Between a bevel gearbox and a screw jack, two 15 mm shaft stubs face each other with 107 mm between their ends. This part carries the turning from one to the other, at 150 rpm and up to 3.7 N·m. At each stub sits a bought clamp coupling, 42 mm long, with 14 mm hubs, 15 mm bores and 5 mm keyways; its jaws fill the 14 mm between the hubs, and the clamp alone holds 17 N·m. Four jacks lift one deck, so during assembly each jack must be set to exactly the same height as the others. Four per robot make 800 a year, running indoors inside a closed body.

Setting the height decides the ends. A key at both would fix the jack in steps, so only the gearbox end is keyed. The jack end is plain: the jack is turned to height and its coupling clamped, with 17 N·m of grip against 3.7.

The shaft must stop short of the couplings' jaws, so its length is 107 − 2 × 14 = 79 mm. The diameter is 14.98 mm, an easy slide into the 15 mm bores. Torsion gives under 7 MPa even at the keyseat, so the bore sets the size and not the strength.

I turn it from bright C45 bar, mill one keyseat 5 mm wide, 16 mm long and 3 mm deep, and blacken it. Chamfers of 0.5 mm lead both ends into the hubs.

The part in CadQuery (millimetres):

```python
"""Cross shaft."""

import cadquery as cq

JACK_X = 240
BOX, SHAFT_D, STUB, COUPLING_L, COUPLING_HUB = 70, 15, 28, 42, 14
SHAFT_GAP = COUPLING_L - 2 * COUPLING_HUB  # each shaft ends with its hub, short of the jaws and the spider
KEY_W, KEY_L, KEY_DEPTH, KEY_AT = 5, 16, 3, 11  # ISO 773
JACK_BODY = 84
SHAFT_START = BOX / 2 + STUB + SHAFT_GAP
CROSS_SHAFT_L = JACK_X - SHAFT_START - JACK_BODY / 2 - STUB - SHAFT_GAP

SHAFT_PLAY = 0.02

shaft = (
    cq.Workplane("XY")
    .circle((SHAFT_D - SHAFT_PLAY) / 2)
    .extrude(CROSS_SHAFT_L)
    .edges("%CIRCLE")
    .chamfer(0.5)
)
keyway = (
    cq.Workplane("XZ")
    .workplane(offset=KEY_DEPTH - SHAFT_D / 2)
    .center(0, KEY_AT)
    .slot2D(KEY_L, KEY_W, 90)
    .extrude(-KEY_W)
)

result = shaft.cut(keyway)
```
